In a small linear stage, one of the crossed-roller rails has to be pushed sideways until the play is gone, and then stay put. This part does the pushing.

Measured from the middle of the rail's back face, on the plate it stands on:

- The rail is 100 long and 8 high. It should be pressed at mid-height, at 12.5 and 37.5 to either side of the middle, where its own screws sit.
- Each point must be adjustable by itself, with up to 50 N.
- 8.5 behind the rail's back the plate has a shoulder, 2 high.
- The plate offers three M3 threads, 4.5 behind the rail's back, at the middle and 25 to either side.
- Adjustment is from behind, with the stage assembled.

150 a year, indoors and dry.

Four points, each set by itself, call for four set screws in a common bar. The bar is 8 × 8 × 90 mm, milled from 6061 flat bar. It backs against the plate's shoulder, so the thrust doesn't rely on friction under the screw heads, and it leaves 0.5 mm to the rail.

The M3 set screws run through at mid-height, at ±12.5 and ±37.5. The full 8 mm of width is thread. Their sockets lie above the 2 mm shoulder, where a key reaches them.

Three 3.4 mm holes for the clamping screws lie between them, at 0 and ±25, so no two holes meet. The outer set screws overhang the last clamping screw by 12.5 mm. At 50 N that bends the drilled section with 625 N·mm, about 8 MPa, so aluminium is ample.

CAD program (build123d, mm):

```python
"""Preload bar.

The middle of the rail's back face, on the plate, is at (-48.5, 0, 52). The rail runs along y, and behind it is -x.
"""

from collections import namedtuple
from build123d import *

UP = (0, 0, 1)
RIGHT = (1, 0, 0)
LEFT = (-1, 0, 0)
BACK = (0, 1, 0)
HERE = Location()
CUT = Mode.SUBTRACT
Screws = namedtuple("Screws", "standard d length places frame", defaults=[HERE])  # places: under the heads, in frame


def at(x, y, z, way=UP):
    """A place whose z axis points along way."""
    return Location(Plane((x, y, z), x_dir=BACK if abs(way[0]) == 1 else RIGHT if way[0] == 0 else None, z_dir=way))


PITCH = {1.6: 0.35, 2: 0.4, 2.5: 0.45, 3: 0.5, 4: 0.7, 5: 0.8, 6: 1, 8: 1.25}
CLEARANCE = {1.6: 1.8, 2: 2.4, 2.2: 2.5, 2.5: 2.9, 2.9: 3.4, 3: 3.4, 3.5: 3.9, 4: 4.5, 4.2: 4.8, 5: 5.5, 6: 6.6, 8: 9}
TABLE_SHIFT = 2
TABLE_Y = -5
STAGE = Pos(TABLE_SHIFT, TABLE_Y, 0)
RAIL_SEAT = 52
RAIL_L, RAIL_W, RAIL_H, RAIL_X = 100, 9, 8, 39.5
RAIL_HOLES = (-37.5, -12.5, 12.5, 37.5)
GIB_W, GIB_FACE = 8, -RAIL_X - RAIL_W - 0.5  # the right rail lies against a shoulder; set screws in a bar preload the left one
GIB_SCREWS = Screws("ISO4762", 3, 14, [at(GIB_FACE - GIB_W / 2, y, RAIL_SEAT + RAIL_H) for y in (-25, 0, 25)], STAGE)
PRELOAD_SCREWS = Screws("ISO4026", 3, 8, [at(-RAIL_X - RAIL_W - 8, y, RAIL_SEAT + RAIL_H / 2, LEFT) for y in RAIL_HOLES], STAGE)


def block(x0, x1, y0, y1, z0, z1, mode=Mode.ADD):
    with Locations(((x0 + x1) / 2, (y0 + y1) / 2, (z0 + z1) / 2)):
        Box(abs(x1 - x0), abs(y1 - y0), abs(z1 - z0), mode=mode)


def boss(places, d, start, end, mode=Mode.ADD):
    """Cylinders between two heights on the z axis of each place."""
    with Locations(*[place * Pos(0, 0, (start + end) / 2) for place in (places if isinstance(places, list) else [places])]):
        Cylinder(d / 2, abs(end - start), mode=mode)


def bore(places, d, start, end):
    boss(places, d, start, end, CUT)


def seats(screws, piece):
    """The screws' places as a piece sees them; piece is its own place, if that isn't the screws' frame."""
    return [place if piece is None else piece.inverse() * screws.frame * place for place in screws.places]


def tapped(screws, piece=None, through=0):
    """Threads for these screws, 1.5 pitches past the tip, with the tap drill beyond; or to the depth given as through."""
    places = seats(screws, piece)
    if screws.standard == "TAPPING":
        return bore(places, round(0.78 * screws.d, 1), 0, -(through or screws.length + 1))
    pitch = PITCH[screws.d]
    bore(places, screws.d, screws.d if screws.standard == "ISO4026" else 0, -(through or screws.length + 1.5 * pitch))
    if not through:
        bore(places, screws.d - pitch, 0, -screws.length - 3.5 * pitch)


def cleared(screws, piece=None, sunk=0, depth=0):
    """Clearance holes for these screws, with their countersinks, or with counterbores as deep as sunk."""
    places = seats(screws, piece)
    bore(places, CLEARANCE[screws.d], 0, -(depth or screws.length))
    if screws.standard == "ISO10642":
        with Locations(*[place * Pos(0, 0, -0.31 * screws.d) for place in places]):
            Cone(screws.d / 2, 1.12 * screws.d, 0.62 * screws.d, mode=CUT)
    if sunk:
        bore(places, 2 * screws.d + (0.7 if screws.standard == "TAPPING" else 0.5 if screws.d < 4 else 0 if screws.d < 6 else -1), 0, sunk)


with BuildPart() as bar:
    block(GIB_FACE - GIB_W, GIB_FACE, 5 - RAIL_L / 2, RAIL_L / 2 - 5, RAIL_SEAT, RAIL_SEAT + RAIL_H)
    cleared(GIB_SCREWS)
    tapped(PRELOAD_SCREWS, through=GIB_W)

result = bar.part
```
